This is the upright of a walk-along cart's steering handle. Heights and reaches are from its foot, on the steering axis.

At the foot it fits a steel steering shaft with a plug 30.8 mm across and 30 mm long above a 37 mm collar. The handlebar, a 22.2 mm steel tube, crosses it squarely 532 mm up and 138 mm toward the operator. Just beyond the bar, a cap with a switch closes the upper end. Its plug is 30.7 mm across and 10 mm long, held by an M3 screw 5 mm from the end. The switch's axis leans 50 degrees from vertical, toward the operator.

An operator may pull the bar with 400 N and twist it with 72 N m. It works in wet, dusty tunnels, and the steel assembly is plated after joining. Five a year.

A bent tube joins shaft, bar and switch in one piece without a joint halfway. I use S355, 34 × 1.5 mm, whose 31 mm bore slips over the shaft's plug and takes the cap.

The pull bends it most at the foot: 400 N × 532 mm = 213 N m. With a section modulus of 1,192 mm³ that is 179 MPa, half the yield strength. The twist adds 30 MPa of shear.

From the foot the tube rises 370 mm, bends 50 degrees on a 100 mm radius and runs straight for 157 mm. That radius is about three diameters, which a mandrel bender forms without flattening the thin wall. The handlebar passes through a 22.4 mm cross hole and is welded there. The tube runs on 24 mm beyond the bar's axis, which leaves 12.9 mm for the 10 mm plug.

A 4 mm hole just above the shaft's plug drains the plating bath, and later any water.

CAD program (OpenSCAD, mm):

```openscad
// Column.

$fn = 96;

COLUMN_D = 34;
COLUMN_WALL = 1.5;
COLUMN_BEND_Z = 770;
COLUMN_R = 100;
COLUMN_LEAN = 50;
STEERER_PLUG_L = 30;
// foot of the tube; from its bend to the handlebar; beyond the handlebar
COLUMN_Z = 400;
COLUMN_REACH = 133;
COLUMN_OVER = 24;
BAR_HOLE_D = 22.4;
// from the column's end; the hole at its foot
CAP_SCREW_DOWN = 5;
DRAIN_D = 4;
CLEAR_3 = 3.4;  // clearance hole for M3
eps = 0.01;

rise = COLUMN_BEND_Z - COLUMN_Z;

// A place on the leaning part, its z axis along the tube from the end of the bend.
module on_lean(l) {
    translate([0, -COLUMN_R, rise])
        rotate([COLUMN_LEAN, 0, 0])
            translate([0, COLUMN_R, l])
                children();
}

// A round bar along the column's path, longer by extra at both ends.
module bent_bar(d, extra = 0) {
    translate([0, 0, -extra])
        cylinder(d = d, h = rise + extra + eps);
    translate([0, -COLUMN_R, rise])
        rotate([90, 0, 90])
            rotate_extrude(angle = COLUMN_LEAN, $fn = 360)
                translate([COLUMN_R, 0])
                    circle(d = d);
    on_lean(-eps)
        cylinder(d = d, h = COLUMN_REACH + COLUMN_OVER + extra + eps);
}

// A hole along x from the left side of the tube.
module drill(d, depth) {
    translate([-COLUMN_D / 2 - eps, 0, 0])
        rotate([0, 90, 0])
            cylinder(d = d, h = depth + 2 * eps);
}

difference() {
    bent_bar(COLUMN_D);
    bent_bar(COLUMN_D - 2 * COLUMN_WALL, extra = 1);
    on_lean(COLUMN_REACH)
        drill(BAR_HOLE_D, COLUMN_D);
    on_lean(COLUMN_REACH + COLUMN_OVER - CAP_SCREW_DOWN)
        drill(CLEAR_3, 2 * COLUMN_WALL);
    translate([0, 0, STEERER_PLUG_L + DRAIN_D / 2])
        drill(DRAIN_D, 2 * COLUMN_WALL);  // lets out the plating bath and water
}
```
